We need the lid under a small splash-proof servo, 200,000 a year. It closes the case, takes the heads of the case screws, presses the circuit board into place and traps the lead's rubber boot. Measure from the middle of the underside, x toward the lead, z up, in mm.

- Case: 40x20.5, lower end at z 5, with a recess 37.6x18.1 inside it up to z 6.6. Seal: 0.6 round cord.
- Screws: 1.6, at ±17.25, ±7.5; heads 3.6 across, 1.3 high, bearing at z 1.7, each with an O-ring 1.6x0.5. Heads mustn't stand proud.
- Motor: 17 across at x -10.1, down to z 3.7; tags and wires to z 2.
- Board: 1 thick, underside z 7.6, to be pushed up against its seat in the case at x 1.9 and 14.3, y ±8.1.
- Boot: neck 5.4 wide and 1.2 long, from z 2.2 to 5.1, at the +x end; flange 6.6x3.7 inside.

The lid is a shallow tray with posts and fine grooves, so I mould it in PBT-GF30, which stands up to the screws' clamping. The floor is 1.4 mm.

Corner recesses sink the heads to 0.4 mm above the underside. Under each head a pocket 0.4 deep squeezes the 0.5 mm O-ring.

The seal lies in a 0.46 mm groove. Inside it a lip rises 1.4 mm into the case, centring the lid and backing the cord. A full lip would hit the boot's flange and the motor, whose can reaches x -18.6 and y ±8.5, so the lip has gaps 7.6 mm wide at the ends and 6 mm at the sides.

Four posts, 1.4 mm square at the foot, reach the board. Each ends in a small ridge that stands 0.2 mm too high, at z 7.8, and crushes. A 1 mm board commonly varies by ±0.1 mm, so a ridge only 0.04 mm too high would leave a thin one 0.06 mm loose; 0.2 mm leaves 0.1 mm for moulding tolerance under the thinnest board. Each ridge is 0.3 mm long with upright ends, and 0.1 mm wide on top with 45° flanks along its two sides, so that it crushes easily and fits on its post. A 1.1 mm board flattens each ridge by 0.3 mm, to 0.3x0.7 mm, which at some 150 MPa takes about 30 N; the case's seat lies close above, so the board hardly bends. The lid's long sides then bow by some 0.07 mm at most, half of the seal's 0.14 mm squeeze; ridges 0.6 mm long would cost most of it.

The boot's notch is 5.1 mm wide, 0.3 less than the neck, so it seals by squeeze.

The part in CadQuery (millimetres):

```python
"""Bottom cover."""

import math

import cadquery as cq

DRAFT = 0.6
INSIDE_ROUND = 0.5
SLIP = 0.05
LENGTH = 40
WIDTH = 20.5
CORNER = 1.5
SHELL_Z = 5
SCREW_X, SCREW_Y = 17.25, 7.5
SCREW_PLACES = [(i * SCREW_X, j * SCREW_Y) for i in (-1, 1) for j in (-1, 1)]
SCREW_HOLE = 1.7
REBATE_L, REBATE_W, REBATE_R = 37.6, 18.1, 1.1  # the recess in the case's lower end, which takes this cover's lip
SPIGOT_L, SPIGOT_W = REBATE_L - 2 * SLIP, REBATE_W - 2 * SLIP
GASKET_GROOVE_W = 0.75
GASKET_GROOVE_H = 0.46
PINION_3, OUTPUT_WHEEL = (0.5, 10, 0.4), (0.5, 34, -0.4)
OUTPUT_X = 10
CENTRE_X = OUTPUT_X - PINION_3[0] * (PINION_3[1] + OUTPUT_WHEEL[1]) / 2
PIN_SPACING = 9.1  # from the gear train's middle pin, at CENTRE_X, to the motor's axis
END_X = CENTRE_X - PIN_SPACING  # the motor's axis
WALL = 1.2
WAIST_X = 0.5
DECK_CHAMFER = 0.2
FLOOR_T, RECESS_H, RECESS_X, RECESS_Y = 1.4, 1.25, 15.2, 5.4
HEAD_SEAT_D = 3.8
HEAD_SEAT_Z = 1.7
HEAD_SEAL_D = 2.8
HEAD_SEAL_H = 0.4
COLUMN_D, STEP_Z, POST_L, POST_W = 3.4, 2.7, 1.4, 1.4
RIDGE_L, RIDGE_W, RIDGE_H, RIDGE_CRUSH = 0.3, 0.1, 0.4, 0.2  # the width is across the ridge's top
LIP_T, SPIGOT_TOP_Z, END_GAP, SIDE_GAP = 0.8, 6.4, 7.6, 6  # the lip inside the gasket, and its gaps for motor and strain relief
BOARD_L = 15
BOARD_Z = 7.6
BOARD_PLAY = 0.1
BOARD_X = WAIST_X + BOARD_PLAY + BOARD_L / 2
BOARD_POSTS = [(BOARD_X + i * 6.2, j * 8.1) for i in (-1, 1) for j in (-1, 1)]
NECK_H = 2.9
NECK_R = 0.6
NOTCH_W = 5.1
NOTCH_Z = 2.35


def rounded_rect(length, width, radius):
    return cq.Sketch().rect(length, width).vertices().fillet(radius).reset()


def plan_between_bosses(length, width, boss_d):
    """A rectangle that goes round a boss in each corner."""
    return (
        cq.Sketch()
        .rect(length, width)
        .rarray(2 * SCREW_X + boss_d, 2 * SCREW_Y + boss_d, 2, 2)
        .rect(2 * boss_d, 2 * boss_d, mode="s")
        .reset()
        .vertices("not (<X or >X or <Y or >Y)")
        .fillet(boss_d / 2)
        .reset()
        .vertices("<X or >X or <Y or >Y")
        .fillet(INSIDE_ROUND)
        .reset()
    )


def gasket_groove_outline():
    return rounded_rect(SPIGOT_L + 2 * GASKET_GROOVE_W, SPIGOT_W + 2 * GASKET_GROOVE_W, REBATE_R + GASKET_GROOVE_W)


def screw_recesses():
    """The four corner recesses, each with a seat for the screw's head and its O-ring."""
    return (
        cq.Workplane("XY")
        .rarray(LENGTH, WIDTH, 2, 2)
        .placeSketch(rounded_rect(LENGTH - 2 * RECESS_X, WIDTH - 2 * RECESS_Y, SCREW_X - RECESS_X))
        .extrude(RECESS_H)
        .pushPoints(SCREW_PLACES)
        .circle(HEAD_SEAT_D / 2)
        .extrude(HEAD_SEAT_Z)
        .pushPoints(SCREW_PLACES)
        .circle(HEAD_SEAL_D / 2)
        .extrude(HEAD_SEAT_Z + HEAD_SEAL_H)
    )


def bottom_cover_skin():
    """The bottom cover's outside up to the seam, as a solid."""
    return (
        cq.Workplane("XY", origin=(0, 0, SHELL_Z))
        .placeSketch(rounded_rect(LENGTH, WIDTH, CORNER))
        .extrude(-SHELL_Z, taper=DRAFT)
        .cut(screw_recesses())
    )


def bottom_cover_room(boss_d, inset=0):
    """The plan of the bottom cover's inside. The motor's can and the strain relief's flange back the gasket where the lip has its gaps."""
    return (
        plan_between_bosses(SPIGOT_L - 2 * (LIP_T + inset), SPIGOT_W - 2 * (LIP_T + inset), boss_d)
        .rect(LENGTH - 2 * (WALL + inset), END_GAP - 2 * inset)
        .push([(END_X, 0)])
        .rect(SIDE_GAP - 2 * inset, WIDTH - 2 * (WALL + inset))
        .reset()
        .clean()
    )


groove = SHELL_Z - GASKET_GROOVE_H
cover = bottom_cover_skin()

# the gasket's groove, and the lip inside it that holds it stretched and centres the cover in the shell
cover = cover.cut(
    cq.Workplane("XY", origin=(0, 0, groove)).placeSketch(gasket_groove_outline()).extrude(GASKET_GROOVE_H)
)
cover = cover.union(
    cq.Workplane("XY", origin=(0, 0, groove))
    .placeSketch(rounded_rect(SPIGOT_L, SPIGOT_W, REBATE_R))
    .extrude(SPIGOT_TOP_Z - groove)
)
cover = cover.faces(">Z").edges().chamfer(DECK_CHAMFER)

# the inside
depth = SPIGOT_TOP_Z - STEP_Z
room = bottom_cover_room(COLUMN_D).wires().val()
room_foot = room.offset2D(-depth * math.tan(math.radians(DRAFT)), "intersection")[0]
cover = cover.cut(
    cq.Workplane(
        obj=cq.Solid.makeLoft(
            [
                room.moved(cq.Location((0, 0, SPIGOT_TOP_Z))),
                room_foot.moved(cq.Location((0, 0, STEP_Z))),
            ]
        )
    )
)
cover = cover.cut(
    cq.Workplane("XY", origin=(0, 0, FLOOR_T))
    .placeSketch(bottom_cover_room(2 * (SCREW_X - RECESS_X + WALL), SLIP))
    .extrude(STEP_Z - FLOOR_T)
)

# four posts press the board into the shell's pocket, each by a ridge that crushes
ridge = BOARD_Z + RIDGE_CRUSH - RIDGE_H
cover = cover.union(
    cq.Workplane("XY", origin=(0, 0, FLOOR_T))
    .pushPoints(BOARD_POSTS)
    .rect(POST_L, POST_W)
    .extrude(ridge - FLOOR_T, taper=DRAFT)
)
for x, y in BOARD_POSTS:
    cover = cover.union(
        cq.Workplane("XZ", origin=(x, y, ridge))
        .polyline(
            [
                (-RIDGE_W / 2 - RIDGE_H, 0),
                (RIDGE_W / 2 + RIDGE_H, 0),
                (RIDGE_W / 2, RIDGE_H),
                (-RIDGE_W / 2, RIDGE_H),
            ]
        )
        .close()
        .extrude(RIDGE_L / 2, both=True)
    )

cover = cover.cut(
    cq.Workplane("XY", origin=(0, 0, HEAD_SEAT_Z + HEAD_SEAL_H))
    .pushPoints(SCREW_PLACES)
    .circle(SCREW_HOLE / 2)
    .extrude(SPIGOT_TOP_Z - HEAD_SEAT_Z, taper=-DRAFT)
)
cover = cover.cut(
    cq.Workplane("YZ", origin=(LENGTH / 2, 0, NOTCH_Z))
    .rect(NOTCH_W, 2 * NECK_H, centered=(True, False))
    .extrude(-2 * WALL)
    .edges("|X")
    .fillet(NECK_R)
)

result = cover
```
